In a drone's outrunner motor this piece joins the shaft, the steel magnet ring and the propeller, turns at up to 17,760 rpm and passes 0.45 N m at peak; 8,000 are needed a year. Heights count from the motor's mounting face: the shaft has a 6.8 mm collar that ends at 19.8 and above it a 5.05 mm press seat up to 22.5, and the ring, 33.2 mm outside and 30.6 mm in the bore, ends at 20.2 and holds fourteen magnets of 21° arc and 1 mm thickness whose tops are at 17.6. Below lie a 28 mm stator up to 17.5 and its coils up to 19.2 within a radius of 12.7 mm, which need cooling air, and on top sits a propeller hub clamped by an M5 nut with an 11.8 mm flange.

Both press fits must run true to each other, so the spigot and shaft bore are turned in one chucking from 6061-T6; windows and teeth are milled afterwards. The bore is 5 mm, 0.05 mm under the shaft's seat, and 3 mm long. The spigot is 30.66 mm, 0.06 mm over the ring's bore.

Under the spigot stand fourteen teeth, 1.1 mm wide and 2 mm tall. They are 0.2 mm smaller than the ring's bore, so they lead the spigot in, and then they space the magnets and key them to the bell.

The roof clears the coils by 0.6 mm. Six spokes 2.2 mm wide leave windows for air. Peak torque puts 0.45/(6 × 0.0144) = 5 N sideways on each spoke, which is little. The propeller's seat is 13 mm across, wider than the nut's flange, with V grooves 0.25 mm deep for grip.

The part in CadQuery (millimetres):

```python
"""Motor bell."""

from math import sqrt
import cadquery as cq

BELL_D = 33.2
RING_TOP = 20.2
RING_WALL = 1.3  # carries the magnets' flux below the steel's knee
RING_BORE = BELL_D - 2 * RING_WALL
MAGNETS = 14
SPIGOT_D, SPIGOT_Z, BELL_BORE, BELL_ROOF = RING_BORE + 0.06, 17.6, 28.8, 19.8  # a press fit in the flux ring
SPACER_W, SPACER_Z, SPACER_D = 1.1, 15.6, RING_BORE - 0.2  # teeth under the spigot lead it in, space the magnets and key them to the bell
RIM_TOP, RIM_CHAMFER, SEAT_D, SEAT_Z = 21, 0.4, 13, 22.8
SPOKES, SPOKE_W, WINDOW_IN, WINDOW_OUT, WINDOW_R = 6, 2.2, 7.2, BELL_BORE / 2, 1.5
SERRATIONS, SERRATION_DEPTH = 6, 0.25  # grip under the propeller
SHAFT_D = 5
LEAD_IN = 0.3


BELL_INSIDE = [(SHAFT_D / 2, SEAT_Z), (SHAFT_D / 2, BELL_ROOF + LEAD_IN), (SHAFT_D / 2 + LEAD_IN, BELL_ROOF), (BELL_BORE / 2, BELL_ROOF), (BELL_BORE / 2, SPACER_Z)]
BELL_OUTSIDE = [(SPACER_D / 2 - LEAD_IN, SPACER_Z), (SPACER_D / 2, SPACER_Z + LEAD_IN), (SPACER_D / 2, SPIGOT_Z), (SPIGOT_D / 2, SPIGOT_Z + LEAD_IN), (SPIGOT_D / 2, RING_TOP), (BELL_D / 2, RING_TOP),
                (BELL_D / 2, RIM_TOP - RIM_CHAMFER), (BELL_D / 2 - RIM_CHAMFER, RIM_TOP), (WINDOW_OUT, RIM_TOP), (SEAT_D / 2, SEAT_Z)]


def bell_windows():
    return (
        cq.Sketch()
        .circle(WINDOW_OUT)
        .circle(WINDOW_IN, mode="s")
        .parray(BELL_D / 4, 0, 360, SPOKES)
        .rect(BELL_D / 2, SPOKE_W, mode="s")
        .reset()
        .vertices()
        .fillet(WINDOW_R)
        .reset()
    )


windows = cq.Workplane("XY").placeSketch(bell_windows()).extrude(SEAT_Z)

# a gap for each magnet
gaps = cq.Workplane("XY").placeSketch(
    cq.Sketch()
    .circle(BELL_D / 2)
    .parray(BELL_BORE / 2, 0, 360, MAGNETS)
    .rect(BELL_D - BELL_BORE, SPACER_W, mode="s")
    .reset()
).extrude(SPIGOT_Z)

serration = (
    cq.Workplane("XY")
    .box(SEAT_D + 4, SERRATION_DEPTH * sqrt(2), SERRATION_DEPTH * sqrt(2))
    .rotate((0, 0, 0), (1, 0, 0), 45)
    .translate((0, 0, SEAT_Z))
)

bell = (
    cq.Workplane("XZ")
    .polyline(BELL_INSIDE + BELL_OUTSIDE)
    .close()
    .revolve(360, (0, 0, 0), (0, 1, 0))
    .cut(windows)
    .cut(gaps)
)
for i in range(SERRATIONS):
    bell = bell.cut(serration.rotate((0, 0, 0), (0, 0, 1), i * 180 / SERRATIONS))

result = bell
```
